Design a flap for the charging socket on the calf of a prosthetic leg. The wearer opens it with a finger every day or two, and it must not get lost.

The socket's centre is the datum. Its round nut is 10 mm across and stands 1.5 mm above a flat seat. The seat is a round-ended recess, 33 mm long, 15 wide and up to 1 mm deep, centred on the socket. A 4 mm hole goes through the 5 mm wall, 11 mm above the socket's centre; there is free space behind it. Trousers brush over the flap, so it should stand no more than 5 mm above the seat.

The socket is itself sealed; the flap keeps out dirt and splashes. Quantity: 4,000 a year.

A flap that holds itself shut, bends open and stays attached can be one piece of soft TPU, injection moulded.

Its body is 32 × 14 mm, which leaves 0.5 mm all round in the recess. It is 3.5 mm high, with sides that lean 4° and a 1 mm round on top, so trousers slide over it.

Underneath, a 10 mm recess, 1.6 deep, fits over the nut. It narrows by 0.2 mm in diameter toward its floor, so it grips the nut and closes round it.

A plain flap would give a finger nothing to lift: its lower edge would lie on the seat, up to 1 mm below the rim. So it has a notch for the fingernail under its lower end, 8 mm wide, 3 long and 2 high, which leaves 1 mm open above the rim and 1.5 mm of TPU to lift by.

A peg 11 mm from the centre keeps the flap on the leg, and the flap swings aside on it. The peg is 4.2 mm thick at its root, a light squeeze in the 4 mm hole. Beyond the 5 mm wall it swells to 4.7 mm and holds, and a tapered tip leads it in. The barb is small enough to strip from the mould without a slide.

CAD program (CadQuery, mm):

```python
"""Port flap. The origin is the socket's centre, on the seat; z points out of the leg and x down it."""

import cadquery as cq

FLAP_L, FLAP_W, FLAP_H, FLAP_PEG_D, FLAP_PEG_X = 32, 14, 3.5, 4, -11
NAIL_L, NAIL_W, NAIL_H = 3, 8, 2  # the fingernail's notch
ON_FLOOR = (True, True, False)

flap = (
    cq.Workplane("XY")
    .slot2D(FLAP_L, FLAP_W)
    .extrude(FLAP_H, taper=4)
    .faces(">Z")
    .edges()
    .fillet(1)
)
flap = flap.cut(cq.Workplane(obj=cq.Solid.makeCone(5, 4.9, 1.6)))  # grips the socket's nut

# half of the box lies beyond the flap's lower end
notch = cq.Workplane("XY", origin=(FLAP_L / 2, 0, 0)).box(2 * NAIL_L, NAIL_W, NAIL_H, centered=ON_FLOOR)
flap = flap.cut(notch)

# barbed peg
peg = (
    cq.Workplane("XZ", origin=(FLAP_PEG_X, 0, 0))
    .polyline([(0, -7.2), (1.5, -7.2), (FLAP_PEG_D / 2 + 0.35, -5.5), (FLAP_PEG_D / 2, -5), (FLAP_PEG_D / 2 + 0.1, 0), (0, 0)])
    .close()
    .revolve(360, (0, 0, 0), (0, 1, 0))
)

result = flap.union(peg)
```
